Under the front of a small line-following robot, a plate must carry the ball castor and the line sensors. Positions are from the robot's centre, nose towards −y, and the plate's top is 16 mm above the floor. It hangs on four M3 posts at (±29, −39) and (±17, −67). The castor sits at (0, −70): a 15 mm cup passes down through the plate, a 27 mm flange rests on top, and three M2.5 screws lie on a 10.5 mm radius, one of them pointing to the nose. The sensor board stands 3 mm above on M2.5 screws at (±20, −37.5) and (±9, −52). Its three 5 mm lamps, at y −44.5, and three 5 mm phototransistors, at y −51.5, point down at x −18, 0 and 18, and must see the floor. The castor pushes up with 21 N when the robot is set down hard. Production is 300 a year, for indoor floors.

All the interfaces lie in one plane, so a flat laser-cut plate does the job: 1.5 mm steel DC01, deburred and powder coated.

The three lamps and three phototransistors need openings. One slot 43.5 × 7.5 mm joins the front-to-back windows of all three pairs, and leaves 1.25 mm round each lamp and phototransistor. The castor's cup passes through a 15.5 mm hole.

The weakest section runs front to back through the middle, where cup hole, screw hole and lamp window leave 18 mm of the 51 mm length. Of this, 6.75 mm lies behind the lamp window, too far from the castor to help much, so 11.35 mm must carry the load. With 21 N midway between the front posts, 34 mm apart, the moment is 21 × 34/4 = 179 N mm and the stress about 179/(11.35 × 1.5²/6) = 42 MPa, a fraction of yield.

The outline is 68 mm wide at the rear and narrows round the castor, with 16 mm radii at the front corners. It ends 1.5 mm beyond the castor's flange.

CAD program (FreeCAD, mm):

```python
"""Nose plate. x and y are from the robot's centre; z = 0 is the plate's underside, 14.5 mm above the floor."""

import math
import FreeCAD as App
import Part
from FreeCAD import Vector

SIDES = (1, -1)  # left, right


def polar(r, angle):
    return r * math.cos(math.radians(angle)), r * math.sin(math.radians(angle))


def paired(*points):
    """Each point and its mirror image in the robot's middle plane."""
    return [(side * x, y) for x, y in points for side in SIDES]


STEEL_T = 1.5  # sheet thickness
CLEAR = {2: 2.4, 2.5: 2.9, 3: 3.4}  # ISO 273 medium
CUT_PLAY = 0.5  # of a laser-cut, coated hole round a bought part
NOSE_SIDE = [(34, -34), (34, -61), (25, -77), (9, -85)]
NOSE_SPARE = (-16.5, -75)  # an empty hole beside the castor
NOSE_POSTS = paired((29, -39), (17, -67))
CASTOR_Y = -70
CASTOR_CUP = 15
CASTOR_SCREWS = [polar(10.5, -90 + 120 * k) for k in range(3)]
LINE_X = (-18, 0, 18)
LINE_LAMP_Y = -44.5
LINE_EYE_Y = -51.5
LINE_SCREWS = paired((20, -37.5), (9, -52))
LINE_WINDOW = 7.5  # width of the opening round each lamp and phototransistor


def symmetric(half):
    """An outline from its left half."""
    return [*half, *[(-x, y) for x, y in reversed(half)]]


def prism(points):
    """A sheet-thick solid on a closed outline."""
    corners = [Vector(x, y, 0) for x, y in points]
    return Part.Face(Part.makePolygon(corners + corners[:1])).extrude(Vector(0, 0, STEEL_T))


def upright(solid, low, high):
    """The vertical edges with y between low and high."""
    return [
        e for e in solid.Edges
        if e.BoundBox.ZLength > STEEL_T / 2 and low < e.CenterOfMass.y < high
    ]


def hole(x, y, diameter):
    return Part.makeCylinder(diameter / 2, STEEL_T + 2, Vector(x, y, -1))


plate = prism(symmetric(NOSE_SIDE)[::-1])
plate = plate.makeFillet(3, upright(plate, NOSE_SIDE[0][1] - 1, NOSE_SIDE[0][1] + 1))
plate = plate.makeFillet(16, upright(plate, NOSE_SIDE[-1][1] - 1, NOSE_SIDE[1][1] + 1))

# one comb-shaped opening: a slot along the lamps, with a leg down to each phototransistor
half = LINE_WINDOW / 2
top = LINE_LAMP_Y + half
inner = LINE_LAMP_Y - half
bottom = LINE_EYE_Y - half
legs = []
for x in LINE_X:
    legs += [(x - half, inner), (x - half, bottom), (x + half, bottom), (x + half, inner)]
window = prism([*legs[1:-1], (LINE_X[-1] + half, top), (LINE_X[0] - half, top)])
window = window.makeFillet(
    1.5, upright(window, top - 1, top + 1) + upright(window, bottom - 1, bottom + 1)
)

holes = [hole(x, y, CLEAR[3]) for x, y in NOSE_POSTS]
holes += [
    hole(x, y, CLEAR[2.5])
    for x, y in [NOSE_SPARE, *LINE_SCREWS, *[(x, y + CASTOR_Y) for x, y in CASTOR_SCREWS]]
]
holes.append(hole(0, CASTOR_Y, CASTOR_CUP + CUT_PLAY))

result = plate.cut([window, *holes])
Part.show(result)
```
